Each counter-clockwise rotor of a small drone has two of these blades, free to swing so that they fold. A blade pivots on an upright post 2.8 mm in diameter and 3.6 mm high, 4.7 mm from the rotor axis on top of a 17 mm motor bell. A screw with a head 3.8 mm wide and 0.7 mm high seats on the post and keeps the blade on. The drone's body begins 69 mm from the rotor axis. In hover the rotor turns at 7,200 rpm and a blade lifts 0.28 N; at most it is 10,800 rpm and 0.59 N. Blades hit grass and furniture. Two rotors a craft make 240,000 blades a year.

Nylon bends in a knock where a stiffer plastic would chip. The mould is gated at the eye, so the melt runs along the blade.

The tip is 61.3 mm from the pivot, for a rotor radius of 66 mm, 3 mm short of the body. The air moves down through the disc at about 4 m/s in hover, which matters more near the hub, where the blade is slow. So the pitch falls from 21° at 17 mm from the pivot to 10° near the tip. The chord is widest, 14.2 mm, at 27 mm.

At full speed the blade beyond its root pulls with 0.67 g × (1,131 rad/s)² × 34.5 mm = 30 N. The root section 4 mm out has 7.6 mm², so that is 4 MPa.

The eye has a 3.0 mm bore, and its ledge stops 0.15 mm below the screw's head, so the blade stays free. The head sinks into a 4.1 mm recess.

CAD program (CadQuery, mm):

```python
"""Blade A."""

import math
import cadquery as cq

DRAFT = 1
END_PLAY = 0.15  # along a pivot
POST_D = 2.8
POST_H = 3.6
BLADE = [(1.2, 1.9, -1.9, 3.0, 1.7, 2.0), (4, 3.2, -2.9, 3.9, 1.3, 1.6), (8, 4.8, -4.3, 4.8, 0.9, 1.35), (17, 6.0, -6.5, 5.4, 0.6, 1.3),
         (27, 6.0, -7.5, 5.0, 0.6, 1.25), (39, 5.3, -7.4, 4.2, 1.0, 1.15), (51, 4.2, -5.8, 3.6, 1.6, 0.95), (58, 3.2, -3.9, 3.3, 2.1, 0.8), (61.3, 2.5, -2.3, 3.1, 2.3, 0.65)]
AEROFOIL = [(0, 0), (0.03, 0.45), (0.12, 0.85), (0.3, 1), (0.6, 0.9), (0.85, 0.52), (1, 0)]
BLADE_EDGE, CAMBER = 0.3, 0.04
BLADE_EYE = dict(d=5.7, height=4.4, recess=4.1, play=0.2)


def tan(angle):
    return math.tan(math.radians(angle))


def eased(rows, count):
    """Rows at even steps of their first column, on curves through the given ones that never overshoot."""
    rates = [[(v - u) / (b[0] - a[0]) for u, v in zip(a, b)] for a, b in zip(rows, rows[1:])]
    slopes = [rates[0], *([2 * p * q / (p + q) if p * q > 0 else 0 for p, q in zip(a, b)] for a, b in zip(rates, rates[1:])), rates[-1]]
    out = []
    for i in range(count):
        s = rows[0][0] + (rows[-1][0] - rows[0][0]) * i / (count - 1)
        k = max(j for j in range(len(rows) - 1) if rows[j][0] <= s)
        h = rows[k + 1][0] - rows[k][0]
        t = (s - rows[k][0]) / h
        out.append([(1 + 2 * t) * (1 - t) ** 2 * a + t * (1 - t) ** 2 * h * p + t * t * (3 - 2 * t) * b + t * t * (t - 1) * h * q
                    for a, b, p, q in zip(rows[k], rows[k + 1], slopes[k], slopes[k + 1])])
    return out


def curve(points):
    return cq.Edge.makeSpline(points, parameters=[float(i) for i in range(len(points))])


def camber_line(row, offset):
    """Points from the leading to the trailing edge, on the upper (1) or lower (-1) face."""
    x, lead, trail, high, low, thick = row
    return [cq.Vector(x, lead + (trail - lead) * u, high + (low - high) * u + CAMBER * (lead - trail) * 4 * u * (1 - u) + offset * (BLADE_EDGE + (thick - BLADE_EDGE) * full) / 2)
            for u, full in AEROFOIL]


def make_blade(hand=1):
    """hand 1 turns counter-clockwise, seen from above."""
    sections = []
    for row in eased(BLADE, 25):
        upper, lower = camber_line(row, 1), camber_line(row, -1)
        sections.append(cq.Wire.assembleEdges([
            curve(upper),
            cq.Edge.makeLine(upper[-1], lower[-1]),
            curve(lower[::-1]),
            cq.Edge.makeLine(lower[0], upper[0]),
        ]))

    radius, height = BLADE_EYE["d"] / 2, BLADE_EYE["height"]
    end_radius = radius - height / 2 * tan(DRAFT)
    eye = (
        cq.Workplane("XZ")
        .polyline([(0, 0), (end_radius, 0), (radius, height / 2), (end_radius, height), (0, height)])
        .close()
        .revolve(360, (0, 0), (0, 1))
    )
    blade = (
        cq.Workplane(obj=cq.Solid.makeLoft(sections))
        .union(eye)
        .copyWorkplane(cq.Workplane("XY", origin=(0, 0, height)))
        .pushPoints([(0, 0)])
        .cboreHole(POST_D + BLADE_EYE["play"], BLADE_EYE["recess"], height - POST_H + END_PLAY)
    )
    return blade.mirror("XZ") if hand < 0 else blade


result = make_blade(1)
```
